In a miniature type K connector, this contact takes the positive signal from a flat pin to a cable core. The datum is the centre of its M2 terminal screw, on the plastic seat under it. The pin, 2.4 mm wide, comes from the front and stops 4 mm short of the screw, its upper face 0.4 mm above the seat. The contact lies over it in a chamber 3.6 mm wide, closed 14.1 mm ahead of the screw and 1.9 mm high above the seat. A separate spring pushes down on it with about 8 N, 9.3 mm ahead of the screw. The pin lifts it 0.25 mm there at each mating. It must add no false voltage. We need 4,000 a year, two per connector pair.

The signal demands KP strip, like the pin and the cable core. This alloy is a modest spring, but a separate spring supplies most of the force, so the contact only has to follow. Hard-rolled strip 0.2 mm thick does that, laser-cut and then bent.

The pad is 4.2 mm square with a 2.2 mm hole, so the cable core is clamped directly on KP metal. From it a leaf 3.4 mm wide climbs at 30° over the end of the pin, falls at 9° to a shallow valley, and rises again at 9°. On the pin, the valley lies 9.3 mm from the screw, where the spring pushes. The rising tip leads the pin underneath and ends about 0.3 mm short of the chamber's front wall.

The bends have a 2 mm inside radius, ten times the thickness, which hard strip takes without cracking.

The model shows the contact free, as it is bent, its valley about 0.15 mm above the seat. The pin lifts the valley to 0.4 mm, which opens the arch to 36°. Made to that shape, the leaf would add no force of its own, and the spring alone would press it on the pin. The arch is therefore bent 3° further, to 39°, which sets the free valley about 0.25 mm lower.

The model, in FreeCAD:

```python
"""Socket contact KP, free, as it is bent; on the pin its arch opens by 3 degrees."""

import math

import FreeCAD as App
import Part
from FreeCAD import Vector

LEAF_T, LEAF_W, LEAF_R, PAD, PAD_HOLE = 0.2, 3.4, 2, 4.2, 2.2  # hard-rolled strip
LEAF_RUNS = [(2.9, 0), (1.8, 30), (5, -9), (4.4, 9)]  # length and free slope, from the screw on


def along(slope):
    a = math.radians(slope)
    return Vector(math.cos(a), 0, math.sin(a))


def across(slope):
    a = math.radians(slope)
    return Vector(-math.sin(a), 0, math.cos(a))


def bent_strip(runs, radius):
    """A strip that starts flat on z = 0 and runs toward +x."""
    mid_radius = radius + LEAF_T / 2
    corner = Vector(0, 0, LEAF_T / 2)

    # Points on the centreline with their slopes: start, three per bend, end
    stations = [(corner, runs[0][1])]
    for (length, slope), (_, next_slope) in zip(runs, runs[1:]):
        corner = corner + along(slope) * length
        half_turn = math.radians(next_slope - slope) / 2
        setback = mid_radius * math.tan(abs(half_turn))
        rise = math.copysign(mid_radius * (1 / math.cos(half_turn) - 1), half_turn)
        mean = (slope + next_slope) / 2
        stations.append((corner - along(slope) * setback, slope))
        stations.append((corner + across(mean) * rise, mean))
        stations.append((corner + along(next_slope) * setback, next_slope))
    length, slope = runs[-1]
    stations.append((corner + along(slope) * length, slope))

    lower = [p - across(s) * (LEAF_T / 2) for p, s in stations]
    upper = [p + across(s) * (LEAF_T / 2) for p, s in stations]
    edges = [
        Part.LineSegment(lower[0], upper[0]).toShape(),
        Part.LineSegment(lower[-1], upper[-1]).toShape(),
    ]
    for side in (lower, upper):
        for i in range(0, len(side) - 1, 3):
            edges.append(Part.LineSegment(side[i], side[i + 1]).toShape())
        for i in range(1, len(side) - 2, 3):
            edges.append(Part.Arc(side[i], side[i + 1], side[i + 2]).toShape())

    profile = Part.Face(Part.Wire(Part.sortEdges(edges)[0]))
    profile.translate(Vector(0, -LEAF_W / 2, 0))
    return profile.extrude(Vector(0, LEAF_W, 0))


pad = Part.makeBox(PAD, PAD, LEAF_T, Vector(-PAD / 2, -PAD / 2, 0))
pad = pad.makeFillet(LEAF_T, [e for e in pad.Edges if e.BoundBox.ZLength > LEAF_T / 2])

contact = bent_strip(LEAF_RUNS, LEAF_R).fuse(pad).removeSplitter()
contact = contact.cut(Part.makeCylinder(PAD_HOLE / 2, 3 * LEAF_T, Vector(0, 0, -LEAF_T)))

result = contact
Part.show(result)
```
